This is the lower deck of a small outdoor quadcopter; 3,000 are needed a year. From the craft's centre, with y to the rear, each diagonal carries an arm socket: M2.5 bolts at radii 50.8 and 73.8 mm, 12 mm either side, 2 mm pegs at 54.3 and 70.3, and a holding screw at 38.5. On each axis a cover has M2.5 bolts 43.5 mm out at ±12.5 and 2 mm pegs at ±19.8. Above, electronics take M3 at (±15.25, ±15.25); below, a battery bay takes M3 at (±32.5, ±20). The bay is 52 mm wide, open on top and reaches y = 62.2, with its connector running to 68.8. The connector's 19.6 x 7.6 mm wire cover rises at y = 63.8, where the 15.5 x 8.2 mm XT60 plug on its leads must first pass, and a grommet for a 14 mm hole sits at (-36.5, 0). Each arm brings 1.3 N m, shared with an upper deck 20 mm above.

The deck is flat and full of holes, so I drill and rout it from 1.5 mm phenolic laminate. It is light, insulates, needs no mould and costs little.

The two decks take an arm's moment as a pull and a push: 1.3 N m over 21.5 mm between their middles is 60 N. A 32 mm lobe under each socket, less two 4.2 mm holes, leaves 35 mm² and under 2 MPa. A 98 mm square joins the lobes and carries the covers and the electronics.

To the rear a tail 54 mm wide runs to y = 71 and tapers to 30. It roofs the battery bay and its connector, so the bay needs no top of its own. The wire cover passes a 21 x 9 mm slot with 0.7 mm all round.

The arm and cover bolts find their threads in this deck, in press-in nuts that need 4.2 mm holes. The M3 screws get 3.3 mm, and the pegs 2.2 mm for a close location.

The model, in CadQuery:

```python
"""Bottom plate."""

from math import cos, radians, sin
import cadquery as cq

M3_CLEAR = 3.3
PEG_HOLE = 2.2
GROMMET_HOLE = 14
ARM_ANGLES = (-45, 45, 135, 225)  # rotors 1 to 4
PLATE_T = 1.5
PLATE_FLATS, LOBE_R, LOBE_W, PLATE_CORNER = 98, 78, 32, 3
TAIL_Y, TAIL_W, TAIL_TIP = 71, 54, 30  # the bottom plate's tail roofs the bay
NUT_HOLE = 4.2  # for M2.5 captive nuts
POWER_SLOT = (0, 63.8, 21, 9)  # x, y, length, width; the XT60 plug passes it
LAMP_WAY_X = -36.5  # the lamp lead's way down
BLOCK_R = 62.3
POST_PITCH = (23, 24)
BLOCK_PEG_X = 8
TOE_R = 38.5
POD_BOLT_Y = 43.5
POD_BOLT_PITCH = 25
POD_PEG_PITCH = 39.6
STACK = 30.5
BAY_REAR = 62.2
BAY_BOSS_AT = (65, 40)


def polar(radius, angle, across=0):
    """The plan position of a point that lies across from a radius."""
    a = radians(angle)
    return radius * cos(a) - across * sin(a), radius * sin(a) + across * cos(a)


def corners(width, length):
    return [(sx * width / 2, sy * length / 2) for sx, sy in ((1, -1), (1, 1), (-1, 1), (-1, -1))]


def both_sides(half):
    """A closed outline from its right half."""
    return half + [(-x, y) for x, y in reversed(half)]


BLOCK_BOLTS = [polar(BLOCK_R + x, a, y) for a in ARM_ANGLES for x, y in corners(*POST_PITCH)]
POD_BOLTS = [polar(POD_BOLT_Y, a, s * POD_BOLT_PITCH / 2) for a in range(0, 360, 90) for s in (-1, 1)]
FRAME_BOLTS = BLOCK_BOLTS + POD_BOLTS
TOE_SCREWS = [polar(TOE_R, a) for a in ARM_ANGLES]
DECK_PEGS = [polar(BLOCK_R + s * BLOCK_PEG_X, a) for a in ARM_ANGLES for s in (-1, 1)] + [polar(POD_BOLT_Y, a, s * POD_PEG_PITCH / 2) for a in range(0, 360, 90) for s in (-1, 1)]
STACK_POSTS = corners(STACK, STACK)
BAY_BOSSES = corners(*BAY_BOSS_AT)


plate = cq.Workplane("XY").rect(PLATE_FLATS, PLATE_FLATS).extrude(PLATE_T)
for angle in ARM_ANGLES[:2]:
    lobes = cq.Workplane("XY").transformed(rotate=(0, 0, angle)).rect(2 * LOBE_R, LOBE_W).extrude(PLATE_T)
    plate = plate.union(lobes)
tail = (
    cq.Workplane("XY")
    .polyline(both_sides([(TAIL_W / 2, 0), (TAIL_W / 2, BAY_REAR + 1), (TAIL_TIP / 2, TAIL_Y)]))
    .close()
    .extrude(PLATE_T)
)
plate = plate.union(tail).edges("|Z").fillet(PLATE_CORNER)

for places, d in (
    (FRAME_BOLTS + TOE_SCREWS, NUT_HOLE),
    (STACK_POSTS + BAY_BOSSES, M3_CLEAR),  # 30.5 mm board stack
    (DECK_PEGS, PEG_HOLE),
    ([(LAMP_WAY_X, 0)], GROMMET_HOLE),
):
    plate = plate.faces(">Z").workplane(origin=(0, 0, 0)).pushPoints(places).hole(d)

power_slot = (
    cq.Workplane("XY", origin=(*POWER_SLOT[:2], 0))
    .rect(*POWER_SLOT[2:])
    .extrude(PLATE_T)
    .edges("|Z")
    .fillet(2)
)

result = plate.cut(power_slot)
```
